Please design the orbiting disc of a 490 Nm cycloidal reducer. Two discs work half a turn apart and share the torque, 245 Nm each. They run in grease, and one design should serve both places.

All positions are from the reducer's axis. Forty fixed pins of 6 mm stand on a 77 mm radius, and the disc must turn back by one lobe in each orbit. Three cranks at 0, 120 and 240° on a 49.5 mm radius move it, with eccentrics of 20 mm diameter and 1.5 mm throw in needle cages 20 x 26 x 12. Three posts, which turn with the cranks' carrier, pass through at 60, 180 and 300° on a 48 mm radius; their section is a slot shape with round ends, 30 wide and 52 long, the long way tangential. A 38 mm tube passes through the middle. The two discs share an axial space of 24.4 mm. Play at the pins must stay within a few microns. Quantity: 400 a year.

One lobe back per orbit against 40 pins means 39 lobes. Their outline is the pins' path as the disc sees it, less the pin's radius and 0.002 mm of play. The lobes are timed so that the rear disc is the front one turned over.

Two discs of 12 mm in 24.4 leave 0.4 mm of running room in all. The windows clear the posts by 1.8 mm all round, which is the throw plus 0.3. The 46 mm eye keeps 2.5 mm from the tube at full throw. The thinnest rim, between a window's end and a lobe root, is still 72.5 - 66.0 = 6.5 mm.

The needles roll directly in the 26 mm bores and the pins on the lobes, so the disc is through-hardening bearing steel. Bores, windows and lobes are milled in one holding, so that they agree in position. After hardening, faces and bores are ground, and the lobes go out for form grinding, set up from the ground bores, since the milling no longer holds the two in position; a milled flank distorted by hardening would not keep 0.002 mm.

The part in build123d (millimetres):

```python
"""Large disc. The origin is the disc's own centre, halfway through its thickness; at work it orbits 1.5 mm off the reducer's axis."""

import cmath
import math
from collections import namedtuple
from functools import cache
from types import SimpleNamespace as Sizes
from build123d import *

EDGE = 0.3  # lead-in on turned edges, bored seats, reamed holes and the ends of teeth
GAP = 0.2  # running room between faces
SNUG = 0.02  # press of a gear's hexagon on the crank; it doesn't shape the disc
GROOVE_WIDE = 2
REAM_ROOM = 0.8  # under a blind reamed hole
PITCH = {3: 0.5, 4: 0.7, 5: 0.8, 6: 1, 8: 1.25}  # ISO metric coarse
Ring = namedtuple("Ring", "bore outer wide")  # bearings, seals and needle cages
BEARING = {"688": Ring(8, 16, 5), "698": Ring(8, 19, 6), "6800": Ring(10, 19, 5), "6901": Ring(12, 24, 6),
           "6803": Ring(17, 26, 5), "6903": Ring(17, 30, 7), "6804": Ring(20, 32, 7), "6004": Ring(20, 42, 12), "6806": Ring(30, 42, 7),
           "6708": Ring(40, 50, 6), "6709": Ring(45, 55, 6), "30202": Ring(15, 35, 11.75), "HK0808": Ring(8, 12, 8), "HK1210": Ring(12, 16, 10),
           "HK1214-RS": Ring(12, 18, 14)}
Needles = namedtuple("Needles", "d count wall seal")
NEEDLES = {"HK0808": Needles(1.5, 15, 0.5, 0), "HK1210": Needles(1.5, 21, 0.5, 0), "HK1214-RS": Needles(2, 17, 1, 2)}
Drive = namedtuple("Drive", "flats long tip tight")
LOBE_PLAY = 0.002
THRUST = 0.5  # hardened washers, which hold crank, cages and discs endwise where the crank runs in needle cups
CRANK_FLOAT, CUP_SUNK = 0.1, 0.1  # between the washers; the cups lie under the plates' faces, clear of them
WINDOW_ROOM = 0.3
THIRDS = (0, 120, 240)  # cranks
POSTS = (60, 180, 300)
THROW_AT = 90  # with this timing the rear disc is the front one turned over


def core(**sizes):
    c = Sizes(**sizes)
    c.half = c.disc + GAP  # from the middle to the main bearings
    c.back = c.half + c.main.wide
    c.crank_r = c.module * (c.sun + c.planet) / 2
    c.journal, c.cups = BEARING[c.crank_bearing], c.crank_bearing in NEEDLES
    c.face = c.half + THRUST * c.cups  # the inner faces of the carrier's two plates
    c.seat_deep = c.journal.wide + CUP_SUNK * c.cups
    c.cheek = c.half - CRANK_FLOAT / 2 * c.cups  # the eccentrics' outer faces
    c.ring_bore = 2 * c.pin_r + 0.3
    c.abut = c.main.bore + (c.main.outer - c.main.bore) * 0.3  # shoulder for the main bearing's inner ring
    c.rear = -c.back - c.lip  # the rear face of the carrier's rear plate
    return c


LARGE = core(name="Large", pins=40, pin_r=77, pin=6, throw=1.5, disc=12, eye=46, main=Ring(140, 166, 13), lip=5, crank_bearing="30202", cage=Ring(20, 26, 12),
             module=1.5, sun=36, planet=30, drive=Drive(12.5, 9, 10, SNUG), gear_z=-31, post_r=48, post=30, post_long=22,
             screw=(8, 25), screws_at=(-13, 13), dowel=(8, 24), dowel_at=0)
UP = (0, 0, 1)
Holes = namedtuple("Holes", "kind d deep at way through sharp", defaults=(UP, False, False))


def polar(r, angles, z=0, x=0):
    return [(x + r * math.cos(math.radians(a)), r * math.sin(math.radians(a)), z) for a in angles]


def tap_drill_deep(h):
    return h.deep + 2 * PITCH[h.d]


def groove_outline(h):
    with BuildSketch(Plane(origin=h.at[0], z_dir=h.way)) as ring:
        Circle(h.d / 2 + GROOVE_WIDE)
        Circle(h.d / 2, mode=Mode.SUBTRACT)
    return ring.sketch


def has_lead_in(h):
    return h.kind in ("seat", "ream") and not h.sharp


def cut_holes(*groups):
    """Cuts the holes into the part that is being built. Blind holes are drilled on, flat, past the tap or reamer."""
    for h in groups:
        if h.kind == "groove":
            extrude(groove_outline(h), h.deep, dir=-Vector(h.way), mode=Mode.SUBTRACT)
            continue
        with Locations(*[Plane(origin=at, z_dir=h.way) for at in h.at]):
            Cylinder(h.d / 2, h.deep, align=(Align.CENTER, Align.CENTER, Align.MAX), mode=Mode.SUBTRACT)
            if has_lead_in(h):
                Cone(h.d / 2 - EDGE, h.d / 2 + EDGE, 2 * EDGE, align=(Align.CENTER, Align.CENTER, Align.MAX), mode=Mode.SUBTRACT)
            if h.kind == "tap" and not h.through:
                Cylinder((h.d - PITCH[h.d]) / 2, tap_drill_deep(h), align=(Align.CENTER, Align.CENTER, Align.MAX), mode=Mode.SUBTRACT)
            if h.kind == "ream" and not h.through:
                Cylinder(h.d / 2 - 0.1, h.deep + REAM_ROOM, align=(Align.CENTER, Align.CENTER, Align.MAX), mode=Mode.SUBTRACT)


def xy(p):
    return p.real, p.imag


def turn(degrees):
    return cmath.rect(1, math.radians(degrees))


def repeated(line, places):
    return [place * edge for place in places for edge in line.edges()]


def all_round(count):
    return [Rot(0, 0, 360 * k / count) for k in range(count)]


def upward(edges):
    """The face inside these edges, looking up."""
    face = Face(Wire(edges))
    return face if face.normal_at().Z > 0 else -face


def lobe(c, steps=48):
    """Points of a lobe from root to root: the pins' path as the disc sees it, less a pin's radius."""
    points = []
    for j in range(steps + 1):
        part = j / steps - 0.1 * math.sin(math.tau * j / steps)
        t = (part * math.tau - math.radians(THROW_AT)) / (c.pins - 1)
        orbit = c.throw * turn(THROW_AT) * cmath.rect(1, c.pins * t)
        normal = cmath.rect(c.pin_r, t) - c.pins * orbit
        points.append(xy(cmath.rect(c.pin_r, t) - orbit - (c.pin / 2 + LOBE_PLAY) * normal / abs(normal)))
    return points


def posts(c, z, room=0):
    with BuildSketch(Plane.XY.offset(z)) as three:
        with PolarLocations(c.post_r, len(POSTS), POSTS[0]):
            SlotCenterToCenter(c.post_long, c.post + 2 * room, rotation=90)
    return three.sketch


def disc_holes(c):
    """The crank bores, with a lead-in on both sides, and the eye."""
    bores = [Holes("seat", c.cage.outer, c.disc, polar(c.crank_r, THIRDS, side * c.disc / 2), (0, 0, side), True) for side in (1, -1)]
    return [*bores, Holes("flat", c.eye, c.disc, [(0, 0, c.disc / 2)], UP, True)]


def disc_outline(c):
    with BuildLine() as one:
        Spline(*lobe(c))
    return upward(repeated(one, all_round(c.pins - 1)))


def disc(c):
    with BuildPart() as part:
        extrude(disc_outline(c), c.disc / 2, both=True)
        extrude(posts(c, 0, c.throw + WINDOW_ROOM), c.disc, both=True, mode=Mode.SUBTRACT)  # windows for the carrier's posts
        cut_holes(*disc_holes(c))
    return part.part


@cache
def make_large_disc():
    return disc(LARGE)


result = make_large_disc()
```
